A bay in a robot's frame houses the board that reads its joint angles. Water must stay out when the robot is hosed down.
- Bay mouth: 200 × 116 mm with 14 mm corners, in a milled iron face.
- Lid: flat steel, 3 mm thick, 238 × 152 mm with 10 mm corners, centred on the mouth.
- Four M6 screws at (±109, ±66) from the centre hold the lid.
- Fitted gap between lid and frame: 1.3 mm.
- The lid is opened for service and closed again. Oil mist is present.
- 1,000 a year.

Only four screws press on a thin lid, up to 218 mm apart, so the seal has to be soft. Hard gasket paper would leak midway between them. I take closed-cell NBR foam: it resists oil, takes up no water and springs back when the lid is opened.

At 2 mm free thickness, the 1.3 mm gap squeezes it by 35%. That leaves something in hand where the lid bows.

Nothing solid stops the lid at that gap, and M6 screws pulled up tight would crush the foam at the corners. So the screws are first turned in until their heads just touch the lid on the free foam, then 0.7 of a turn more: at 1 mm pitch that is the 0.7 mm of squeeze. Thread-locker, fresh at each closing, holds them there.

The ring fills the whole land between mouth and lid edge, 18 to 19 mm wide, and the four screws keep it in place. The 6.6 mm screw holes lie in the corners with more than 14 mm of foam between them and the bay, so water that creeps along a screw still meets a seal. A steel-rule die cuts outline, window and holes in one stroke.

CAD program (FreeCAD, mm):

```python
"""Board gasket."""

import FreeCAD as App
import Part
from FreeCAD import Vector

FOAM = 2
BOARD_BAY = (200, 116)
CLEARANCE = 6.6


def four(x, y):
    return [(x, y), (-x, y), (-x, -y), (x, -y)]


def oblong(w, h, r):
    box = Part.makeBox(w, h, FOAM, Vector(-w / 2, -h / 2, 0))
    upright = [e for e in box.Edges if e.BoundBox.ZLength > FOAM / 2]
    return box.makeFillet(r, upright)


BOARD_COVER_BOLTS = four(109, 66)
BOARD_MOUTH = oblong(BOARD_BAY[0], BOARD_BAY[1], 14)
BOARD_LID = oblong(BOARD_BAY[0] + 38, BOARD_BAY[1] + 36, 10)

holes = [Part.makeCylinder(CLEARANCE / 2, FOAM, Vector(x, y, 0)) for x, y in BOARD_COVER_BOLTS]

result = BOARD_LID.cut([BOARD_MOUTH, *holes])
Part.show(result)
```
